- The outside of a bottle cap, which the hand grips and turns.
- It goes over a polypropylene plug. Measured from the bottle's rim: flange 47.8 mm across, top at 2.5 mm; head 46.78 mm across up to 16 mm, tapering to 46.3 mm at 22.5 mm; lid top at 27.4 mm with a 3.9 mm edge radius.
- Two opposite bushes, 6 mm across, stand out from the head at a height of 14 mm, to 47.5 mm over their faces. Their upper edges are ramped. A handle's wire ends turn inside them and must not touch this part.
- Twist: up to 4 N·m, passed on to the plug without slipping.
- Wet hands, washing, knocks.
- Quantity: 100,000 a year.

Knocks and a firm grip on the plug suit a thin steel cup: 304, 0.4 mm, blanked, drawn twice, trimmed and powder coated, with the bore masked to keep its size.

It is 47.5 mm across and 25.5 mm high. The bore is 46.70 mm, 0.04 mm a side under the head, and the rim seats on the flange. The top ends 0.2 mm above the lid, so the lid cannot hold it up. The 4.5 mm edge radius is easy to draw and to hold.

Two 6.2 mm holes take the bushes, whose faces then lie flush. They key the cover against twisting and keep the wire off the steel. The holes are pierced after drawing, over 6 mm below the edge radius, so they stay round.

On the way down, the rim must spring over bushes that stand 0.4 mm proud of the bore. Whether it springs back fully has to be tried on the first caps.

The model, in FreeCAD:

```python
"""Cap cover."""

import FreeCAD as App
import Part
from FreeCAD import Vector

SHEET = 0.4  # stainless strip
CAP_R, CAP_H, CAP_EDGE = 23.75, 28, 4.5
FLANGE_H = 2.5
PIVOT_H = 14
BUSH_D = 6
COVER_HOLE_D = BUSH_D + 0.2


def rounded_cylinder(radius, top, edge_radius):
    body = Part.makeCylinder(radius, top - FLANGE_H, Vector(0, 0, FLANGE_H))
    rim = [e for e in body.Edges if e.CenterOfMass.z > top - 0.01]
    return body.makeFillet(edge_radius, rim)


cover = rounded_cylinder(CAP_R, CAP_H, CAP_EDGE).cut(
    rounded_cylinder(CAP_R - SHEET, CAP_H - SHEET, CAP_EDGE - SHEET)
)

pivot_hole = Part.makeCylinder(
    COVER_HOLE_D / 2,
    2 * (CAP_R + 1),
    Vector(-(CAP_R + 1), 0, PIVOT_H),
    Vector(1, 0, 0),
)

result = cover.cut(pivot_hole)
Part.show(result)
```
